A 6 mm polypropylene shelf in an equipment cabinet slides in between two posts and stops 32 mm short of the right side panel; this strip fills the gap. Take the datum where the shelf's edge crosses the plane of the posts' front faces, with x to the right and y to the rear. The post fills x 7 to 32 and y 0 to 25. The side panel's inner face is at x 32 and has a groove 3 mm deep and 6.2 high from y −127.5 to −12.5. The shelf's front edge is at y −141, and a bolt's 21 mm washer is centred at y 160. The joint to the shelf must be watertight. The strip carries only a light plastic liner. 200 a year.

Polypropylene welds to the shelf, and 6 mm sheet enters the 6.2 mm groove, so the strip is routed from that sheet, 32 mm wide.

A 3 mm tongue on its outer edge sits in the groove and carries the part in front of the post. Its ends slope, from 106 mm long at the root to 98 mm at the tip, so that it finds its way in.

The post stands in the strip's path. The notch round it is open toward the side panel, so the strip can be brought in beside the post and pushed outward. It leaves 2 mm round the post and a 5 mm neck along the shelf.

The front end lines up with the shelf at y −141. The rear end stops at y 135, which is 14.5 mm short of the washer. A 1.5 mm bevel along the top of the inner edge makes half of the vee for a hot-air weld.

CAD program (OpenSCAD, mm):

```openscad
// Right shelf strip.

$fn = 96;

HALF_W = 190;
TUBE = 25;
THIN = 6;
SHELF_SEAM = 158;
SEAM_VEE = 1.5;
STRIP_BACK = 135;
DECK_FRONT = -143;
HOUSED = 3;
TONGUE_Y = [-125, -15];
TONGUE_R = 5;
eps = 0.01;

width = HALF_W - SHELF_SEAM;

module rounded(width, height, radius) {
    offset(r = radius)
        square([width - 2 * radius, height - 2 * radius], center = true);
}

// The corners of a tongue on the edge at x, for a side panel's housing.
function tongue(x) =
    let (front = TONGUE_Y[0], back = TONGUE_Y[1])
    [[x, front + 2], [x + HOUSED, front + 6], [x + HOUSED, back - 6], [x, back - 2]];

module outline() {
    // Round the inner corners at the roots of the tongue.
    offset(r = -TONGUE_R)
        offset(delta = TONGUE_R)
            polygon(concat(
                [[0, STRIP_BACK], [0, DECK_FRONT + 2], [width, DECK_FRONT + 2]],
                tongue(width),
                [[width, STRIP_BACK]]
            ));
}

// Chamfer along the top edge at the seam.
module seam_vee() {
    translate([0, STRIP_BACK + 1, 0])
        rotate([90, 0, 0])
            linear_extrude(STRIP_BACK - DECK_FRONT + 2)
                polygon([
                    [-eps, THIN - SEAM_VEE - eps],
                    [SEAM_VEE + eps, THIN + eps],
                    [-eps, THIN + eps]
                ]);
}

difference() {
    linear_extrude(THIN)
        outline();
    seam_vee();
    // Notch around the tube.
    translate([width, TUBE / 2, -eps])
        linear_extrude(THIN + 2 * eps)
            rounded(2 * TUBE + 4, TUBE + 4, 5);
}
```
